- Surrounds the propeller of a pool robot, lets water in below it and sends a straight jet upward.
- Datum: the flat seat on the motor housing, upward.
- Propeller: 53 mm across, blades from 33 to 43 mm, screw head up to 49 mm. It turns anticlockwise seen from above, at 2,800 rpm, for 10 m³/h.
- The seat has four centring arcs, 65 mm across outside and 6.5 mm high. Two opposite lugs, 12 mm wide, reach out to 36.5 mm radius with their undersides at 3.2 mm.
- The outlet above has a 62 mm bore that begins at 80.5 mm. The guide should enter it without touching.
- It comes out upward through a 90 mm opening, by hand, for access to the propeller.
- A 12 mm test finger must not reach the blades from above.
- 20,000 a year.

Start with the gap round the blades, since it costs flow. The bore is about 55 mm, which leaves 1.1 mm to the propeller and room for moulding tolerance and grit.

Below the bore stand six legs 3.2 mm thick. Water enters between them over 25 mm of height, through more area than the bore has, so the inlet does not choke it.

Above the propeller, ten vanes take the swirl out of the jet. Ten also settles the finger test: at the mouth the largest ball that passes between two vanes is 11.3 mm. The mouth ends at 85 mm, 4.5 mm inside the outlet.

The foot is a 3 mm ring that slips under the two lugs with a turn of 33 degrees. Two detents on springy bridges hold it, and the swirl on the vanes turns it toward the shut stop.

Polypropylene suits the springy bridges and pool water. The openings between the legs are formed by core and cavity meeting, without slides.

The model, in CadQuery:

```python
"""Flow guide. z runs up from the pool floor on the propeller's axis: the seat on the motor housing, the brief's datum, lies at z = TOWER_Z."""

import math
import cadquery as cq

DRAFT = 0.7  # degrees, on hidden walls
SLOPE = math.tan(math.radians(DRAFT))
TOWER_Z = 140
PUMP_TIP = 184
BORE_R, THROAT_Z, MOUTH_Z, COLLAR_R, FOOT_R, FOOT_T, LUG_R, LUG_W = 27.5, 168, 225, 32.5, 42, 3, 36.5, 12
LEGS, LEG_AT = 6, 13.4  # a lug meets a leg of the flow guide at this angle
BAYONET = 360 / LEGS - 2 * LEG_AT  # from stop to stop


def turned(*profile):
    return cq.Workplane("XZ").polyline(profile).close().revolve(360, (0, 0, 0), (0, 1, 0))


def post(d, root, tip):
    """A round post or core pin along z, d across at its tip and wider at its root."""
    return turned((0, root), (d / 2 + SLOPE * abs(tip - root), root), (d / 2, tip), (0, tip))


def spun(body, angle):
    return body.rotate((0, 0, 0), (0, 0, 1), angle)


def detent_relief():
    """Under each detent the flow guide's foot is a bridge that can spring."""
    corners = [(60 * math.cos(math.radians(a)), 60 * math.sin(math.radians(a))) for a in (-9, 43)]
    return cq.Workplane("XY", origin=(0, 0, TOWER_Z - 1)).polyline([(0, 0), *corners]).close().extrude(1.8)


def make_flow_guide():
    foot, hole = TOWER_Z + FOOT_T, COLLAR_R + 0.3
    legs = (
        cq.Workplane("XY", origin=(0, 0, foot - 1))
        .polarArray(34, -LEG_AT, 360, LEGS)
        .rect(20, 3.2)
        .extrude(THROAT_Z + 18 - (foot - 1), taper=0.6)
        .intersect(turned((hole, foot - 1), (FOOT_R - 1, foot - 1), (FOOT_R - 1, foot), (BORE_R + 5, THROAT_Z + 10), (BORE_R + 2.8, THROAT_Z + 17), (BORE_R + 2.8, THROAT_Z), (hole, foot + 4)))
    )

    guide = turned((hole + 0.5, TOWER_Z), (FOOT_R, TOWER_Z), (FOOT_R - 0.1, foot), (hole, foot), (hole, TOWER_Z + 0.5))

    # at the open stop the lugs lie over two notches
    notch = (
        cq.Workplane("XY")
        .box(50, LUG_W + 1.8, FOOT_T + 2, centered=False)
        .translate((0, -LUG_W / 2 - 1.4, TOWER_Z - 1))
        .intersect(cq.Workplane("XY", origin=(0, 0, TOWER_Z - 1)).circle(LUG_R + 0.4).extrude(FOOT_T + 2))
    )
    for turn in (0, 180):
        guide = guide.cut(spun(notch, BAYONET + turn))
    for turn in (0, 180):
        guide = guide.cut(spun(detent_relief(), turn))

    # detents behind the lugs
    detent = turned((0, foot - 0.5), (1.5, foot - 0.5), (1.5, foot), (0.4, foot + 0.6), (0, foot + 0.6)).translate((LUG_R - 1.6, 0, 0))
    for turn in (0, 180):
        guide = guide.union(spun(detent, 13 + turn))

    collar = turned((BORE_R + 1, THROAT_Z), (BORE_R + 3.6, THROAT_Z), (BORE_R + 2.9, MOUTH_Z), (BORE_R - 0.4, MOUTH_Z), (BORE_R + 0.2, THROAT_Z + 2))

    # vanes take the swirl out of the jet, and keep fingers from the propeller
    vanes = (
        cq.Workplane("XY", origin=(0, 0, MOUTH_Z))
        .polarArray(BORE_R / 2 + 3.4, 0, 360, 10)
        .rect(BORE_R - 4.2, 2)
        .extrude(PUMP_TIP + 9 - MOUTH_Z, taper=DRAFT)
    )
    return (
        guide.union(collar)
        .union(legs)
        .union(vanes)
        .union(post(13, MOUTH_Z, PUMP_TIP + 9))
        .cut(post(8.6, PUMP_TIP + 8, MOUTH_Z + 1))
    )


result = make_flow_guide()
```
